The fixed core of a drone's rotor motor stands on the motor mount, with the wound stator round it and the shaft's bearings inside. Heights are from the mount's face.

- Mount: a locating rim, 106.8 mm inside and 2 mm high; four M6 screws from below on a 76 mm circle, reaching 13.5 mm up.
- Stator: 100 mm bore, from 8 to 33 mm. A key inside its bore, 4.8 mm wide and 2.5 mm deep, fills its top 7 mm, 45° from a screw.
- Bearings: two of 17 × 35 × 10 mm with a 12 mm spacer, stacked from 0 to 32 mm.
- A 23 mm rotating nose reaches the upper bearing from above; other rotating parts overhead start at 37 mm.
- Peak lift 460 N, upward through the bearings' outer rings; peak torque 30 N m.
- Rain falls in and must drain.
- 12,000 a year.

Two concentric seats on a common base, 12,000 times a year, suit a die casting in A380. Bearing bore and stator seat are then turned.

The lift pulls the bearings upward, so the 35 mm bore ends in a lip at 32 mm. The lip is 3 mm thick: 460 N over π × 35 × 3 mm² is 1.4 MPa. Its 30 mm opening clears the rotating nose, and the carrier stops at 35 mm, 2 mm below the other rotating parts.

Hub and rim are thin rings joined by a 3 mm floor and four radial ribs. Four 12 mm bosses give the M6 screws 13 mm of thread. The flange under the stator is about 106.4 mm across and drops into the mount's rim.

A slot 5 mm wide and 8 mm high takes the stator's key. At 30 N m the key would see 600 N, and bonding the stator shares it. Ribs divide the floor into four bays, so each has a 3 mm drain through the rim, just above the floor and clear of the mount's rim.

CAD program (build123d, mm):

```python
"""Stator carrier."""

from collections import namedtuple
from math import acos, cos, degrees, radians, sin, tan
from build123d import *

STATOR_KEY = (5, 8)                         # wide, high: clocks the stator's lead-out
CARRIER_PCD = 76
CARRIER_H = 35
STATOR_Z = 8
STATOR_ID = 100
STATOR_H = 25
DRAIN_D, DRAIN_Z = 3, 4.6                   # through the carrier's rim, one from each bay between its ribs
BEARING_OD = 35
BEARING_W = 10
SPACER_L = 12
Z = Vector(0, 0, 1)
CUT = Mode.SUBTRACT
PITCH = {3: 0.5, 4: 0.7, 5: 0.8, 6: 1.0, 7: 1.0, 8: 1.25}
Bore = namedtuple("Bore", "at along d depth tap thread ream", defaults=(0, 0, False))


def polar(r, angle):
    return r * cos(radians(angle)), r * sin(radians(angle))


def circle_of(pcd, count, start=45):
    return [polar(pcd / 2, start + 360 * k / count) for k in range(count)]


def oblong(x0, x1, y0, y1, r=0):
    return [(x0, y0, r), (x1, y0, r), (x1, y1, r), (x0, y1, r)]


def corner_arcs(corners):
    """Start, middle and end of the arc at each corner (u, v, radius)."""
    points, arcs = [Vector(*c[:2]) for c in corners], []
    for k, corner in enumerate(corners):
        here, r = points[k], corner[2] if len(corner) > 2 else 0
        back, on = (points[k - 1] - here).normalized(), (points[(k + 1) % len(points)] - here).normalized()
        half = acos(max(-1, back.dot(on))) / 2
        arcs.append((here + back * r / tan(half), here + (back + on).normalized() * (r / sin(half) - r), here + on * r / tan(half)) if r else (here,) * 3)
    return arcs


def turning(corners):
    return 1 if sum(a[0] * b[1] - a[1] * b[0] for a, b in zip(corners, [*corners[1:], corners[0]])) > 0 else -1


def inset(corners, by):
    """The same outline, moved inward all round."""
    points, sense, moved = [Vector(*c[:2]) for c in corners], turning(corners), []
    for k, corner in enumerate(corners):
        a, b = (points[k] - points[k - 1]).normalized(), (points[(k + 1) % len(points)] - points[k]).normalized()
        p = points[k] + Z.cross(a + b) * (sense * by / (1 + a.dot(b)))
        r = corner[2] if len(corner) > 2 else 0
        moved.append((p.X, p.Y, r and max(r - by * (1 if a.cross(b).Z * sense > 0 else -1), 0.2)))
    return moved


def outline_edges(corners):
    arcs, edges = corner_arcs(corners[::turning(corners)]), []
    for (start, middle, end), following in zip(arcs, [*arcs[1:], arcs[0]]):
        if (end - start).length > 1e-6:
            edges.append(Edge.make_three_point_arc(start, middle, end))
        if (following[0] - end).length > 1e-6:
            edges.append(Edge.make_line(end, following[0]))
    return edges


def outline(corners, plane=Plane.XY):
    """A sketch of lines and corner radii."""
    return plane * Face(Wire(outline_edges(corners)))


def flank(low, high):
    """The face between two edges: a plane or a cone wherever it is one."""
    a, b, c, d = low @ 0, low @ 1, high @ 1, high @ 0
    if low.geom_type == GeomType.LINE and abs((b - a).cross(d - a).normalized().dot(c - a)) < 1e-7:
        return Face(Wire.make_polygon([a, b, c, d]))
    if low.geom_type == GeomType.CIRCLE and (high.arc_center - low.arc_center).cross(low.normal()).length < 1e-6:
        return Face.revolve(Edge.make_line(a, d), degrees(low.length / low.radius), Axis(low.arc_center, (a - low.arc_center).cross(low % 0)))
    return Face.make_surface_from_curves(low, high)


def tiers(levels, plane=Plane.XY, mode=Mode.ADD):
    """A ruled loft through (height, outline) levels."""
    rings = [[plane.offset(z) * edge for edge in outline_edges(corners)] for z, corners in levels]
    sides = [flank(low, high) for below, above in zip(rings, rings[1:]) for low, high in zip(below, above)]
    add(Solid(Shell([Face(Wire(rings[0])), *sides, Face(Wire(rings[-1]))])), mode=mode)


def drafted(corners, z0, z1, angle, plane=Plane.XY, mode=Mode.ADD):
    """An outline at z0 that narrows toward z1."""
    tiers([(z0, corners), (z1, inset(corners, abs(z1 - z0) * tan(radians(angle))))], plane, mode)


def bosses(points, z0, z1, d, angle=0.0, mode=Mode.ADD):
    """Upright round bosses or cored holes, d across at z0, that narrow toward z1."""
    h = abs(z1 - z0)
    planes = [Plane(origin=(*p[:2], z0), z_dir=Z * (z1 - z0)) for p in points]
    add([Solid.make_cone(d / 2, d / 2 - h * tan(radians(angle)), h, p) if angle else Solid.make_cylinder(d / 2, h, p) for p in planes], mode=mode)


def turned(profile, place=Location(), mode=Mode.ADD):
    """A revolve of (r, z) about the z axis of place."""
    revolve(place * outline(profile, Plane.XZ), Axis(place), mode=mode)


def tapped(at, along, size, thread, blind=False):
    return Bore(Vector(at), Vector(along), size - PITCH[size], thread + (3 * PITCH[size] if blind else 0), size, thread)


def drill(holes):
    """Cuts a table of holes; threads stand at their major diameter."""
    for cutters in ([(h, h.d, h.depth) for h in holes], [(h, h.tap, h.thread) for h in holes if h.tap]):
        if cutters:
            add([Solid.make_cylinder(d / 2, depth + 1, Plane(origin=Vector(h.at) - h.along, z_dir=h.along)) for h, d, depth in cutters], mode=CUT)


CARRIER_HOLES = ([tapped((x, y, 0), Z, 6, 13) for x, y in circle_of(CARRIER_PCD, 4)]
                 + [Bore((x, y, DRAIN_Z), -Vector(x, y).normalized(), DRAIN_D, 8) for x, y in circle_of(STATOR_ID + 6, 4, 30)])
BEARING_STACK = 2 * BEARING_W + SPACER_L


def carrier_casting():
    """The fillets of hub and rim are drawn as bevels"""
    r, seat = BEARING_OD / 2, STATOR_ID / 2
    with BuildPart() as carrier:
        turned([(r - 0.3, -1), (seat + 3.2, -1), (seat + 3, STATOR_Z + 0.5), (seat + 0.9, STATOR_Z + 0.5), (seat + 0.4, STATOR_Z + STATOR_H), (seat - 2.4, STATOR_Z + STATOR_H),
                (seat - 3.4, 4), (seat - 4.4, 3), (r + 5.2, 3), (r + 4.2, 4), (r + 3.1, CARRIER_H - 0.5), (r + 2.6, CARRIER_H),
                (r - 2.6, CARRIER_H), (r - 2.4, BEARING_STACK - 0.5), (r - 1.3, BEARING_STACK - 0.5)])
        bosses(circle_of(CARRIER_PCD, 4), 2, 13, 12, 3)
        bosses(circle_of(CARRIER_PCD, 4), -1, 13, 4.4, 2, CUT)
        for angle in (0, 90, 180, 270):
            drafted(oblong(r + 2, seat - 1.5, -1.6, 1.6), 2, 20, 2, Plane(Rot(0, 0, angle)))
        drafted(oblong(-STATOR_KEY[0] / 2, STATOR_KEY[0] / 2, seat - 5, seat + 2), STATOR_Z + STATOR_H - STATOR_KEY[1], CARRIER_H, -3, mode=CUT)
    return carrier.part


with BuildPart() as carrier:
    add(carrier_casting())
    split(bisect_by=Plane.XY, keep=Keep.TOP)
    turned([(0, 0), (BEARING_OD / 2 + 0.5, 0), (BEARING_OD / 2, 0.5), (BEARING_OD / 2, BEARING_STACK), (0, BEARING_STACK)], mode=CUT)
    turned(oblong(STATOR_ID / 2, 60, STATOR_Z, 40), mode=CUT)
    drill(CARRIER_HOLES)

result = carrier.part
```
